This part fixes a small camera's tilting cradle behind the sensor window of a kiosk. The camera is aimed once on site, anywhere from level to 15 degrees down, and must then stay put.

Datum: the tilt axis, which runs sideways.
- The mounting plate's rear face is 9.5 mm ahead. It has M3 studs 27 mm above and 31 mm below the axis, and a 40 x 32 mm window centred 2 mm below it.
- The cradle is 54.5 mm wide over its cheeks and 42 mm high. Each cheek has an M3 thread on the axis and another 12 mm behind it, which rises as the lens dips. Screws enter from the sides.
- The lens, 14 mm in diameter, reaches 14.6 mm ahead of the axis.

The cradle is already in place when the stud nuts are tightened from behind. Camera and cradle weigh under 0.2 kg. Indoors; 300 a year.

The cradle is held from both sides, so a U does the job: a web on the plate and two cheeks. It is laser-cut from 1.5 mm DC01, bent, tumbled and powder coated.

Inside it is 55 mm wide, 0.25 mm over the cradle at each side. The cheeks spring that far shut when the screws clamp.

Each cheek has a 3.2 mm pivot hole and, 12 mm behind it, an arc slot 3.4 mm wide. The slot's ends stop a 3 mm screw at 0 and 15 degrees, so no separate stop is needed.

The web is 72 mm high to reach both studs, which leaves them above and below the cradle, where a socket can pass. Their holes are slotted sideways by 3 mm to centre the lens. A 34 x 32 mm window lets the lens through over the whole tilt.

CAD program (CadQuery, mm):

```python
"""Camera bracket. Its origin is on the tilt axis."""

import math
import cadquery as cq

CLEAR = {2: 2.4, 3: 3.4, 4: 4.5, 8: 9}
SLAB_D = 50
GLASS_T = 4
GLASS_GAP = 1
TAPE_T = 1
CARRIER_T = 1.5
GLASS_Y = GLASS_GAP - SLAB_D / 2
CARRIER_Y = GLASS_Y + GLASS_T + TAPE_T
FRAME_Y = CARRIER_Y + CARRIER_T
SENSOR_Z = 1739
CAMERA_X = 72
LENS_POCKET_W = 40
LENS_POCKET_H = 32
LENS_POCKET_R = 5
MOUNT_T, MOUNT_W, MOUNT_H, MOUNT_STUD = 1.5, 58, 72, 29  # a socket passes above and below the cradle
PIVOT_Y, PIVOT_Z, CLAMP_R, TILT = -8, SENSOR_Z + 2, 12, 15
SIDES = (-1, 1)
MOUNT_STUDS = [(CAMERA_X, SENSOR_Z + s * MOUNT_STUD) for s in SIDES]


def polar(radius, angle):
    """The point at a radius and an angle in degrees about the tilt axis."""
    a = math.radians(angle)
    return radius * math.cos(a), radius * math.sin(a)


web, tip = FRAME_Y - PIVOT_Y, CLAMP_R + 7
centre = sum(z for _, z in MOUNT_STUDS) / 2 - PIVOT_Z
play = math.degrees((CLEAR[3] - 3) / 2 / CLAMP_R)

# The bent sheet: the inside radius is one thickness
inside = (
    cq.Workplane(origin=(0, web + MOUNT_T, centre))
    .box(MOUNT_W - 2 * MOUNT_T, tip - web, MOUNT_H + 2, centered=(True, False, True))
    .edges("|Z and <Y")
    .fillet(MOUNT_T)
)
bracket = (
    cq.Workplane(origin=(0, web, centre))
    .box(MOUNT_W, tip - web, MOUNT_H, centered=(True, False, True))
    .edges("|Z and <Y")
    .fillet(2 * MOUNT_T)
    .cut(inside)
)

# Lens window and stud slots in the web
window = (
    cq.Workplane("XZ", origin=(0, 0, SENSOR_Z - PIVOT_Z))
    .rect(LENS_POCKET_W - 6, LENS_POCKET_H)
    .extrude(MOUNT_W)
    .edges("|Y")
    .fillet(LENS_POCKET_R)
)
slots = (
    cq.Workplane("XZ")
    .pushPoints([(0, z - PIVOT_Z) for _, z in MOUNT_STUDS])
    .slot2D(3 + CLEAR[3], CLEAR[3])
    .extrude(MOUNT_W)
)

# Pivot hole, tilt slot and corner cuts through both sides
inner, outer = CLAMP_R - CLEAR[3] / 2, CLAMP_R + CLEAR[3] / 2
start, end = play, TILT - play
side_cuts = (
    cq.Workplane("YZ")
    .circle(3.2 / 2)
    .moveTo(*polar(inner, start))
    .threePointArc(polar(inner, TILT / 2), polar(inner, end))
    .tangentArcPoint(polar(outer, end), relative=False)
    .threePointArc(polar(outer, TILT / 2), polar(outer, start))
    .tangentArcPoint(polar(inner, start), relative=False)
    .close()
    .pushPoints([(tip, centre + s * MOUNT_H / 2) for s in SIDES])
    .polygon(4, 16 * math.sqrt(2))
    .extrude(MOUNT_W, both=True)
)

result = bracket.cut(window).cut(slots).cut(side_cuts)
```
